- Job: stiffens the thin plastic floor of a litter box, from side wall to side wall, and carries the litter tray above it.
- Datum: middle of the beam, on top of the floor. The side walls' inner faces are at ±177.9 mm. The tray's underside is 10.9 mm up. Ribs on the floor leave a lane 12.4 mm wide.
- Two 2.9 mm screws hold the floor up to the beam, at ±68 mm.
- Load: a 107 N cat on its hind paws, 100 mm apart about the middle, plus 17 N of litter spread evenly.
- The rake passes 3.5 mm above the tray floor when only litter is in, so sag then must stay far below that.
- Urine may reach it.
- 90,000 a year.

Only 10.9 mm of height is free, so the stiffness has to come from steel standing on edge. I use a channel open at the top, 12 mm wide, 10.8 mm high and 352 mm long, in 0.8 mm stainless 304, which stands up to urine.

Its second moment is about 298 mm⁴. The paws give 53.5 N x 126 mm = 6.7 N m, and the litter 0.75 N m. On 43 mm³ at the flanges' edges that is about 174 MPa, under the 205 MPa or so that 304 bears. Litter alone bends it 0.2 mm, so the rake keeps its gap.

The section is constant, which suits roll forming from coil at 90,000 a year: punch the two 3.3 mm holes in the flat strip, form it, cut to length. The outer corners have a 1.6 mm radius, twice the thickness. The ends stop 1.9 mm short of the walls.

CAD program (CadQuery, mm):

```python
"""Floor beam. Its ends lie next to the side walls; the tray stands on it, and the floor hangs from it."""

import cadquery as cq

SIDES = (-1, 1)
CLEAR = 3.3
JOIST_W = 12
JOIST_H = 10.8
JOIST_HALF = 176
JOIST_T = 0.8
JOIST_Y = 68
INNER = 200

width = JOIST_W
high = JOIST_H
half = JOIST_HALF
thick = JOIST_T
screws = [(0, j * JOIST_Y) for j in SIDES]

channel = (
    cq.Workplane("XY", origin=(0, 0, thick))
    .box(width - 2 * thick, 2 * INNER, high, centered=(True, True, False))
    .faces("<Z").edges("|Y").fillet(thick)
)

beam = (
    cq.Workplane("XY")
    .box(width, 2 * half, high, centered=(True, True, False))
    .faces("<Z").edges("|Y").fillet(2 * thick)
    .cut(channel)
    .faces("<Z").workplane(origin=(0, 0, 0))
    .pushPoints(screws).hole(CLEAR)
)

result = beam
```
